Design the plate that roofs a cleaning robot's chassis. Datum: floor below the body's centre; x forward, y left, z up, mm.

- Chassis posts, 2.9 screws: (110, ±108), (62, ±137), tops z 69.5; (−87, ±123), (−135, ±92), tops z 51.2.
- Lidar, 165 g, hung below: axis (60, 0), turning head 59 across, ears' top z 68, screws on radius 44 at ±50°, ±130°. They are driven up through the plate into the turret guard's bosses, 6 across, ends z 70.
- Lift-out tank, 0.29 kg of water: front x −78, sides y ±128.6, floor z 57.
- Water probe, 5 across: (−143, −70), with a 5 × 1.5 O-ring on its flange, top z 52. The tank's valve round it, 11 across, hangs 1 below the tank's floor.
- Pump's head, 15 square, top z 53: (−147.2, −31).
- Lift-out bin: x −71 to −8.5, y ±82.5; its lid's hooks, on tabs 20 wide about x −39.75, reach y ±85.6.
- Lid hinge pins, 4 × 28, along y: (66, ±114), z 75. Lid's underside: z 78.
- Front cover's 4 mm pegs: (70, ±62), (82, ±130), (112, ±90), (146, ±34). Its snap hooks, 8 wide, catch at z 69.5: (63.5, ±76) facing back, (140, ±62) facing forward.
- Button board's top z 70, screws (125, ±15.5); on it a keypad, 36 × 16, at (125, 0).
- Mop guide pins, 4 across, ends z 55: (−121.9, ±82.4), (−108.3, ±44.7).
- Mop motors' housings, about (−97.4, ±100.9), rise to z 55.3.
- Roller drive's case stops against the plate at (47.5, 98.4), z 72.4.
- Chassis' front wall: outer radius 165.6, top z 71.8.

Splashes occur. 300,000 yearly.

So many seats at different levels call for one moulding, which places them all from one tool. PC-ABS gives tough screw seats and hinge cradles.

The main plate is 2.5 mm thick with its top at z 76, 2 mm under the lid. At the rear it steps down into a tray with a 1.8 mm floor and 0.5 mm of room at the tank's front and sides. Over the mop motors' housings the floor is recessed from below to 1.3 mm, which leaves 0.4 mm above them.

Screw heads must not lift the tank. Their seats are sunk to z 53.2, so a 2.4 mm head ends at 55.6, 1.4 below the tank. The front screws are sunk in the same way.

The lidar's opening is 63 across, which leaves 2 mm round the turning head. The hinge cradles open upward, so the finished lid drops in. The bin's opening has a collar that reaches 6 mm below the plate and stiffens its edge. It is cut through for 21 mm on each side, where the bin lid's hooks pass.

Blind sockets of 4.2 mm take the last 2.6 mm of the guide pins and steady their upper ends.

CAD program (build123d, mm):

```python
"""Deck."""

from functools import cache
from math import acos, atan2, cos, degrees, hypot, radians, sin, tan
from build123d import *

LEFT, RIGHT = 1, -1
SIDES = (LEFT, RIGHT)
CUT = Mode.SUBTRACT


def polar(r, angle, about=(0, 0)):
    return about[0] + r * cos(radians(angle)), about[1] + r * sin(radians(angle))


def both(*points):
    """The points on the left, then their twins on the right."""
    return [(x, side * y) for side in SIDES for x, y in points]


DRAFT, LAND = 0.6, 2.8
SLOPE = tan(radians(DRAFT))
WALL = 2
THIN = 1.8
GATE_POCKET_D, GATE_POCKET = 7, 0.6  # room for a gate's vestige
PILOT, CLEAR, BOSS = 2.3, 3.2, 6.4  # for 2.9 thread-forming screws
SMALL_PILOT = 1.75
SMALL_BOSS = 4.8
LIDAR_X = 60
HEAD_R = 29.5
LIDAR_SCREWS = [polar(44, a) for a in (50, 130, 230, 310)]
LIDAR_EAR = 66
BUTTON_X = 125
KEY_PITCH = 22
BUTTON_BOARD_Z = 68.4
BUTTON_SCREW_Y = 15.5
HINGE_X = 66
HINGE_Y = 114
HINGE_Z = 75
HINGE_W = 20
HINGE_PIN = 4
GUSSET_L, GUSSET_W = 31, 3  # under each hinge's foot
COVER_PEGS = both((70, 62), (82, 130), (112, 90), (146, 34))
COVER_HOOKS, COVER_HOOK_W, COVER_CATCH = ((63.5, 76, 180), (140, 62, 0)), 8, 69.5
FLOOR_R = 168
DECK_UNDER, DECK, DECK_R, DECK_FLANGE = 73.5, 76, 160.5, 71.8
DECK_POSTS, TRAY_POSTS = both((110, 108), (62, 137)), both((-87, 123), (-135, 92))
WELL_DEPTH = 4
BOARD_T = 1.6
TANK_FRONT = -78
TANK_HALF = 128.6
TRAY_UNDER, TRAY, TRAY_R = 55.2, 57, 170.4
VALVE = (-143, -70)
VALVE_D = 8
TANK_GATE = (-112, 0)
VALVE_SEAT = TRAY - 1.2
INLET_FLANGE = 52
INLET_RING_GAP = 1.2
BIN_X = (-71, -8.5)
BIN_HALF = 82.5
MOUTH_Z = 33
PUMP = (-147.2, -31)
PUMP_TOP = 53
MODULE = 0.7
PINION_TEETH = 12
WHEEL_TEETH = 45
ROLLER_X = 25
ROLLER_R = 20
TUNNEL_Y = (-92.5, 85.5)
FLOAT_PIVOT = (-24, MOUTH_Z)
FLOAT = 6
ROLLER_PINION_TEETH, ROLLER_GEAR_TEETH, ROLLER_TRAIN_ANGLE = 18, 34, 50
ROLLER_IDLER = MODULE * (PINION_TEETH + ROLLER_GEAR_TEETH) / 2 + 0.05
ROLLER_MOTOR = ROLLER_IDLER + MODULE * (WHEEL_TEETH + ROLLER_PINION_TEETH) / 2 + 0.05
ROLLER_CASE_DEPTH = 12
ROLLER_LOBE = 15.5
MOP = (-100, 69)
WORM_MODULE = 0.8
WORM_D = 9.6
WORM_TEETH = 42
WORM_ANGLE = 128
WORM_CENTRES = (WORM_D + WORM_MODULE * WORM_TEETH) / 2 + 0.1
MOP_MOTOR_FACE = 17.5
MOP_GUIDES = ((24, 9), (-14, 21.5))
GUIDE_D = 4
GUIDE_TOP = 52.4


def disc(d, at=(0, 0)):
    return Face(Wire.make_circle(d / 2, Plane((*at, 0))))


def discs(d, points):
    return [disc(d, at) for at in points]


def outline(*points):
    face = Face(Wire.make_polygon([(*p, 0) for p in points]))
    return face if face.normal_at().Z > 0 else -face


def oblong(x0, x1, y0, y1, r=0):
    face = outline((x0, y0), (x1, y0), (x1, y1), (x0, y1))
    return face.fillet_2d(r, face.vertices()) if r else face


def centred(length, width, at=(0, 0), r=0, angle=0):
    return Pos(*at) * Rot(Z=angle) * oblong(-length / 2, length / 2, -width / 2, width / 2, r)


def belt(*circles):
    """The outline of a band round circles (centre, radius), listed anticlockwise."""
    normals = []
    for (a, ra), (b, rb) in zip(circles, circles[1:] + circles[:1]):
        normals.append(degrees(atan2(b[1] - a[1], b[0] - a[0]) - acos((ra - rb) / hypot(b[0] - a[0], b[1] - a[1]))))
    edges = []
    for k, (at, r) in enumerate(circles):
        start, sweep = normals[k - 1], (normals[k] - normals[k - 1]) % 360
        edges.append(Edge.make_three_point_arc(*(polar(r, start + sweep * f, at) for f in (0, 0.5, 1))))
        to, to_r = circles[(k + 1) % len(circles)]
        edges.append(Edge.make_line(polar(r, normals[k], at), polar(to_r, normals[k], to)))
    return Face(Wire(edges))


def sector(r0, r1, a0, a1):
    arcs = [Edge.make_three_point_arc(*(polar(r, a) for a in (a0, (a0 + a1) / 2, a1))) for r in (r1, r0)]
    return Face(Wire([arcs[0], Edge.make_line(arcs[0] @ 1, arcs[1] @ 1), arcs[1], Edge.make_line(arcs[1] @ 0, arcs[0] @ 0)]))


def twins(*faces):
    """Outlines on the left, and their mirror images on the right."""
    return [*faces, *(face.mirror(Plane.XZ) for face in faces)]


def rounded_at(solid, z, r):
    """The solid with its edges at that level rounded."""
    return solid.fillet(r, [edge for edge in solid.edges() if all(abs((edge @ f).Z - z) < 1e-4 for f in (0, 0.5, 1))])


def footed(solid, r):
    """An upright wall or post with a fillet round its root."""
    box = solid.bounding_box()
    floor = Solid.make_box(box.size.X + 20, box.size.Y + 20, 1, Plane(box.min - Vector(10, 10, 1)))
    standing = (floor + solid).solid()
    top = standing.faces().filter_by(Plane.XY).sort_by(Axis.Z)[1]
    return (standing.fillet(r, top.inner_wires()[0].edges()) - floor).solid()


def prisms(outlines, z0, z1, draft=0.0, on=Plane.XY, nose=0.0, foot=0.0):
    """Outlines drawn from z0 to z1 of a plane; with draft they narrow toward z1. nose rounds the edges at z1, foot fillets the root at z0."""
    way, solids = 1 if z1 > z0 else -1, []
    z0 -= way * foot / 20  # a root's fillet runs out just inside the floor
    for face in (f for shape in (outlines if isinstance(outlines, list) else [outlines]) for f in shape.faces()):
        solid = Solid.extrude(Pos(Z=z0) * face, (0, 0, z1 - z0))
        if draft:
            walls = [f for f in solid.faces() if f.bounding_box().size.Z > abs(z1 - z0) / 2]
            solid = solid.draft(walls, Plane((0, 0, z0), z_dir=(0, 0, way)), draft)
        if nose:
            solid = rounded_at(solid, z1, nose)
        if foot:
            solid = footed(solid, foot) if way > 0 else footed(solid.mirror(Plane.XY), foot).mirror(Plane.XY)
        solids.append(on.location * solid)
    return solids


def ring(profile, at=(0, 0)):
    """A profile of (radius, z) turned about an upright axis; a third number rounds that corner."""
    section = outline(*(corner[:2] for corner in profile))
    for r, z, radius in (corner for corner in profile if len(corner) > 2):
        section = section.fillet_2d(radius, section.vertices().sort_by_distance((r, z, 0))[:1])
    return Pos(*at) * Solid.revolve(Plane.XZ * section, 360, Axis.Z)


def straight(outlines, z0, z1, mode=Mode.ADD, on=Plane.XY):
    add(prisms(outlines, z0, z1, 0, on), mode=mode)


def drafted(outlines, z0, z1, mode=Mode.ADD, draft=DRAFT, on=Plane.XY, nose=0.0, foot=0.0):
    add(prisms(outlines, z0, z1, draft, on, nose, foot), mode=mode)


def turned(profile, mode=Mode.ADD, at=((0, 0),)):
    add([ring(profile, point) for point in at], mode=mode)


def pilot_holes(points, mouth, floor, d=PILOT):
    """Cored holes for thread-forming screws, each with a lead-in."""
    lead, taper = 0.4 if floor > mouth else -0.4, abs(floor - mouth) / 2 * SLOPE
    turned([(0, mouth), (d / 2 + 0.4, mouth), (d / 2 + taper, mouth + lead), (d / 2 - taper, floor), (0, floor)], CUT, points)


def bosses(points, root, tip, d=BOSS, pilot=PILOT, floor=None):
    drafted(discs(d, points), root, tip)
    pilot_holes(points, tip, root if floor is None else floor, pilot)


def seat(d, mouth, floor, at=((0, 0),)):
    """A round seat with a lead-in chamfer; a deep one is drafted down to a straight land."""
    way, rest = 1 if floor > mouth else -1, abs(floor - mouth) - 0.3 - LAND
    wall = [(d / 2 + 2 * rest * SLOPE, mouth + way * 0.3), (d / 2, floor - way * LAND)] if rest > 0.3 else [(d / 2, mouth + way * 0.3)]
    turned([(0, mouth), (wall[0][0] + 0.3, mouth), *wall, (d / 2, floor), (0, floor)], CUT, at)


def gate_pocket(at, z):
    """A dimple in a face that a moulding lies on, under that moulding's gate."""
    drafted(disc(GATE_POCKET_D + 2 * GATE_POCKET, at), z, z - GATE_POCKET, CUT, 45)


SIDE_ON = Plane.XZ  # outlines in (x, z), drawn along -y


def across(outlines, y0, y1, mode=Mode.ADD):
    straight(outlines, -y0, -y1, mode, SIDE_ON)


LID_GATE = (0, 0)


def at_cover_hooks(shape):
    """A shape at each of the front cover's snap hooks; its own X is the way that the barb points."""
    return [Pos(x, side * y) * Rot(Z=angle) * shape for x, y, angle in COVER_HOOKS for side in SIDES]


KEYPAD = (36, 16)


def in_mop(point):
    """A point given along the worm's axis and across it, in the left mop unit's own frame."""
    return polar(point[1], WORM_ANGLE + 90, polar(point[0], WORM_ANGLE))


def shifted(points, by):
    return [(x + by[0], y + by[1]) for x, y in points]


GUIDES = both(*shifted([in_mop(p) for p in MOP_GUIDES], MOP))
MOP_CRADLE = centred(26, 26, shifted([in_mop((MOP_MOTOR_FACE + 6, -WORM_CENTRES))], MOP)[0], 2, WORM_ANGLE)


def bin_plan(inset=0.0):
    return oblong(BIN_X[0] + inset, BIN_X[1] - inset, inset - BIN_HALF, BIN_HALF - inset, 6 - inset)


def tray_plan(grow=0.0):
    return oblong(-200, TANK_FRONT + 0.5 + grow, -TANK_HALF - 0.5 - grow, TANK_HALF + 0.5 + grow, 5.5 + grow)


def floated(point):
    """Where a point (x, z) of the roller housing lies when the housing has risen to its stop."""
    dx, dz = point[0] - FLOAT_PIVOT[0], point[1] - FLOAT_PIVOT[1]
    return polar(hypot(dx, dz), degrees(atan2(dz, dx)) + FLOAT, FLOAT_PIVOT)


def wells(points, under, depth=WELL_DEPTH, d=7):
    """Sunk seats for screw heads, or for the turret guard's bosses, in a plate whose underside is at under."""
    drafted(discs(d + 3.4, points), under, under - depth)
    drafted(discs(d, points), under + 2.5, under - depth + WALL, CUT)
    straight(discs(CLEAR, points), under - depth, under, CUT)


@cache
def make_deck():
    turret = shifted(LIDAR_SCREWS, (LIDAR_X, 0))
    with BuildPart() as deck:
        straight(disc(2 * DECK_R), DECK_UNDER, DECK)
        straight(sector(DECK_R - WALL, FLOOR_R - 0.3, -90, 90), DECK_FLANGE, DECK_FLANGE + WALL)
        drafted([sector(60, DECK_R - 1, a - 0.4, a + 0.4) & oblong(100, 200, -200, 200) for a in (-29, -19, 19, 29)] + twins(oblong(-4, 20, 40, 41.6), oblong(-70, 36, 99, 100.6)),
                DECK_UNDER, DECK_UNDER - 2.5)
        # The tank's tray
        drafted(tray_plan(THIN) & disc(2 * DECK_R), DECK_UNDER, TRAY_UNDER)
        drafted(tray_plan(), DECK, TRAY, CUT)
        straight(disc(2 * TRAY_R) & oblong(-200, -90, -TANK_HALF, TANK_HALF), TRAY_UNDER, TRAY)
        gate_pocket(TANK_GATE, TRAY)
        gate_pocket(LID_GATE, DECK)
        straight(disc(VALVE_D + 7.5, VALVE), TRAY_UNDER, VALVE_SEAT - THIN)
        straight(disc(10, VALVE), TRAY_UNDER, INLET_FLANGE + INLET_RING_GAP)
        straight(disc(VALVE_D + 4.5, VALVE), TRAY, VALVE_SEAT, CUT)
        seat(5.2, INLET_FLANGE + INLET_RING_GAP, VALVE_SEAT, [VALVE])
        straight(twins(MOP_CRADLE & oblong(-200, TANK_FRONT - 2, 0, 200)), TRAY_UNDER, TRAY_UNDER + 0.5, CUT)
        # Sockets for the tops of the mops' guide pins, and the collar that holds the pump's head
        straight(discs(7.6, GUIDES), TRAY_UNDER, GUIDE_TOP)
        seat(GUIDE_D + 0.2, GUIDE_TOP, TRAY_UNDER, GUIDES)
        straight(disc(8, PUMP) - disc(5, PUMP), TRAY_UNDER, PUMP_TOP + 0.2)
        drafted(centred(18.4, 18.4, PUMP, 4) - centred(15.3, 15.3, PUMP, 3), TRAY_UNDER, PUMP_TOP - 1.8)
        # The bin's well, the turret's opening and the keypad's
        drafted(bin_plan(-2), DECK_UNDER, DECK_UNDER - 6)
        drafted([bin_plan(-0.4), centred(BIN_HOOK_W + 7, 2 * BIN_HALF + 7.4, (BIN_MIDDLE, 0))], DECK, DECK_UNDER - 6, CUT)
        straight([disc(2 * HEAD_R + 4, (LIDAR_X, 0)), centred(KEY_PITCH + 8, 11, (BUTTON_X, 0), 5)], DECK_UNDER, DECK, CUT)
        wells(DECK_POSTS, DECK_UNDER)
        wells(TRAY_POSTS, TRAY_UNDER)
        wells(turret, DECK_UNDER, DECK_UNDER - LIDAR_EAR - WALL, 6.4)
        straight(centred(KEYPAD[0] + 3, KEYPAD[1] + 3, (BUTTON_X, 0), 4.5) - centred(KEYPAD[0] + 0.2, KEYPAD[1] + 0.2, (BUTTON_X, 0), 3), DECK_UNDER, BUTTON_BOARD_Z + BOARD_T + 0.2)
        bosses(both((BUTTON_X, BUTTON_SCREW_Y)), DECK_UNDER, BUTTON_BOARD_Z + BOARD_T, SMALL_BOSS, SMALL_PILOT, DECK)
        straight(discs(7, COVER_PEGS), DECK_UNDER, DECK_UNDER - 2)
        seat(4.1, DECK, DECK_UNDER - 2, COVER_PEGS)
        drafted(at_cover_hooks(centred(5.6, COVER_HOOK_W + 3.6, (-1.1, 0))), DECK_UNDER, COVER_CATCH)
        drafted(at_cover_hooks(centred(2.6, COVER_HOOK_W + 0.6, (-1.1, 0))), DECK, COVER_CATCH, CUT)
        # Cradles and slots of the lid's hinges, and the roller housing's upper stop
        cradle = HINGE_W / 2 + HINGE_PIN + 0.3
        straight(twins(centred(8, 2 * cradle + 3.4, (HINGE_X, HINGE_Y))), DECK_UNDER, HINGE_Z - 3.6)
        drafted(twins(*(centred(50, WALL, (HINGE_X - 6, HINGE_Y + way * (HINGE_W / 2 + 1.3))) for way in SIDES)), DECK_UNDER, DECK_UNDER - 7)
        for side in SIDES:
            across(belt(((HINGE_X, HINGE_Z), HINGE_PIN / 2 + 0.1), ((HINGE_X, HINGE_Z + 3), HINGE_PIN / 2 + 0.2)), side * HINGE_Y - cradle, side * HINGE_Y + cradle, CUT)
        straight(twins(oblong(HINGE_X - 17.4, HINGE_X + 11, HINGE_Y - HINGE_W / 2 - 0.3, HINGE_Y + HINGE_W / 2 + 0.3)), HINGE_Z - 4, DECK, CUT)
        straight(twins(oblong(HINGE_X - GUSSET_L - 0.4, HINGE_X, HINGE_Y - GUSSET_W / 2 - 0.3, HINGE_Y + GUSSET_W / 2 + 0.3)), DECK_UNDER, DECK, CUT)
        x, z = floated(polar(ROLLER_MOTOR, ROLLER_TRAIN_ANGLE, (ROLLER_X, ROLLER_R)))
        straight(centred(10, 1.6, (x, TUNNEL_Y[1] + ROLLER_CASE_DEPTH + THIN / 2)), DECK_UNDER, z + ROLLER_LOBE)
    return deck.part


BIN_MIDDLE = sum(BIN_X) / 2
BIN_HOOK_W = 14

result = make_deck()
```
